This loose, hand-placed ring keeps sputtered metal from passing between a 300 mm wafer and a fixed shield; 400 are needed a year, each under 5 kg, for vacuum at 20 to 300 °C and repeated cleaning in hot caustic. All parts nominally share one axis, and heights are from the deposition ring's flat land at the top of its travel: the wafer's face is at +4 mm, the land ends in a 343 mm rim with its edge broken 0.5 mm, and the shield's upright band (373 mm bore, 381 mm outside, 30 mm tall) has its top at −9.5 mm. The land rises from below, up to 0.5 mm out of line with the band, centres the ring and lifts it off the band against its weight alone; the ring may stand 6 mm above the wafer, must touch neither wafer nor the land near it, and must hold 1 mm of film.

Hot caustic rules out aluminium, and steel at this section would weigh 7.4 kg, so I turn the ring from titanium grade 2, at 4.2 kg. The blank is a rolled ring.

A flat seat, 332 to 344 mm, carries the weight. Below it a 15° taper opens to 350.4 mm and gathers 3.7 mm; a 0.5 mm side gap stops it wedging. Inside the seat, a 6.5 mm lip reaches in to a 305 mm bore, 2 mm above the land before spraying, so film stays off the contact. Sprayed aluminium, 0.25 mm thick, is meant to hold the film. The caustic dissolves this layer and frees the film with it, so the ring must be sprayed again after every cleaning.

Two skirts straddle the band in a groove from 368 to 394 mm, 26 mm deep. Raised, they still overlap it by 15 mm or more. The inner skirt's outside tapers to 359.4 mm, to lead the ring on by hand. Nose and shoulder have radii of 5 and 8 mm, because film flakes off sharp edges.

The part in FreeCAD (millimetres):

```python
"""Cover ring. Height 0 is the bottom of the outer skirt; the deposition ring's raised land, the brief's datum, is at 27.5."""

import FreeCAD as App
import Part
from FreeCAD import Vector
from math import radians, sin, tan

SPRAY_T = 0.25  # rough aluminium on top, lip and outer wall holds stray film
WAFER_D = 300
DEPOSITION_RING_D = 343  # rim broken 0.5; its flat land runs in under the lip, 4 below the wafer's face
SHIELD_BAND_BORE_D = 373  # the lower shield's upright band, 4 thick, edges broken 0.5
SIDE_GAP = 0.5  # room for a hot deposition ring
BAND_GAP = 2.5  # keeps the lowered ring within the taper's reach
LIP_GAP = 1.75  # sprayed lip to land: a long slot that opens below the wafer keeps film off the seat
BORE_D = WAFER_D + 5
OUTSIDE_D = 408
SHOULDER_R = 8
NOSE_R = 5
HEIGHT = 36
LIP_T = 6.5  # overhangs the deposition ring without touching it
LIP_R = 1  # under the nose and at the lip's root
STEP_D = 332  # wall from the lip down to the seat
STEP_H = LIP_GAP + SPRAY_T
SEAT_D = DEPOSITION_RING_D + 2 * SIDE_GAP  # carries the raised ring
SEAT_R = 0.5  # both edges of the seat
TAPER_ANGLE = 15  # centres the ring as the pedestal rises
TAPER_H = 12
GROOVE_INNER_D = SHIELD_BAND_BORE_D - 2 * BAND_GAP  # the groove straddles the band
GROOVE_OUTER_D = 394
GROOVE_DEPTH = 26  # its roof rests on that band while the pedestal is down
GROOVE_R = 1  # leaves the band on the flat of the roof when the ring is hot and off centre
LEAD_ANGLE = 15  # the inner skirt's outside leads the ring over the band
LEAD_H = 16  # gathers all the offset that the outer skirt allows
INNER_SKIRT_Z = 3  # the inner skirt ends above the outer one
INNER_SKIRT_R = 2
OUTER_SKIRT_R = 3
LIP_Z = HEIGHT - LIP_T
SEAT_Z = LIP_Z - STEP_H
TAPER_Z = SEAT_Z - TAPER_H
MOUTH_D = SEAT_D + 2 * TAPER_H * tan(radians(TAPER_ANGLE))
LEAD_Z = INNER_SKIRT_Z + LEAD_H
LEAD_D = GROOVE_INNER_D - 2 * LEAD_H * tan(radians(LEAD_ANGLE))
CORNERS = {
    "shoulder": (OUTSIDE_D, HEIGHT, SHOULDER_R),
    "nose": (BORE_D, HEIGHT, NOSE_R),
    "lip edge": (BORE_D, LIP_Z, LIP_R),
    "lip root": (STEP_D, LIP_Z, LIP_R),
    "seat edge": (STEP_D, SEAT_Z, SEAT_R),
    "seat root": (SEAT_D, SEAT_Z, SEAT_R),
    "taper mouth": (MOUTH_D, TAPER_Z, INNER_SKIRT_R),
    "inner skirt in": (MOUTH_D, INNER_SKIRT_Z, INNER_SKIRT_R),
    "inner skirt out": (LEAD_D, INNER_SKIRT_Z, INNER_SKIRT_R),
    "lead-in top": (GROOVE_INNER_D, LEAD_Z, INNER_SKIRT_R),
    "roof in": (GROOVE_INNER_D, GROOVE_DEPTH, GROOVE_R),
    "roof out": (GROOVE_OUTER_D, GROOVE_DEPTH, GROOVE_R),
    "outer skirt in": (GROOVE_OUTER_D, 0, OUTER_SKIRT_R),
    "outer skirt out": (OUTSIDE_D, 0, OUTER_SKIRT_R),
}


def corner_arc(before, corner, after, radius):
    """The arc that rounds a corner between its two neighbours."""
    to_before = (before - corner).normalize()
    to_after = (after - corner).normalize()
    inward = (to_before + to_after).normalize()
    half_angle = to_before.getAngle(to_after) / 2
    setback = radius / tan(half_angle)
    return Part.Arc(
        corner + to_before * setback,
        corner + inward * (radius / sin(half_angle) - radius),
        corner + to_after * setback,
    )


def ring_section():
    """The radial section: x is the radius, z the height."""
    points = [Vector(d / 2, 0, z) for d, z, _ in CORNERS.values()]
    radii = [radius for _, _, radius in CORNERS.values()]
    arcs = [
        corner_arc(points[i - 1], points[i], points[(i + 1) % len(points)], radii[i])
        for i in range(len(points))
    ]
    edges = []
    for i, arc in enumerate(arcs):
        edges.append(Part.LineSegment(arcs[i - 1].EndPoint, arc.StartPoint).toShape())
        edges.append(arc.toShape())
    return Part.Face(Part.Wire(edges))


section = ring_section()
ring = section.revolve(Vector(0, 0, 0), Vector(0, 0, 1), 360)

result = ring
Part.show(result)
```
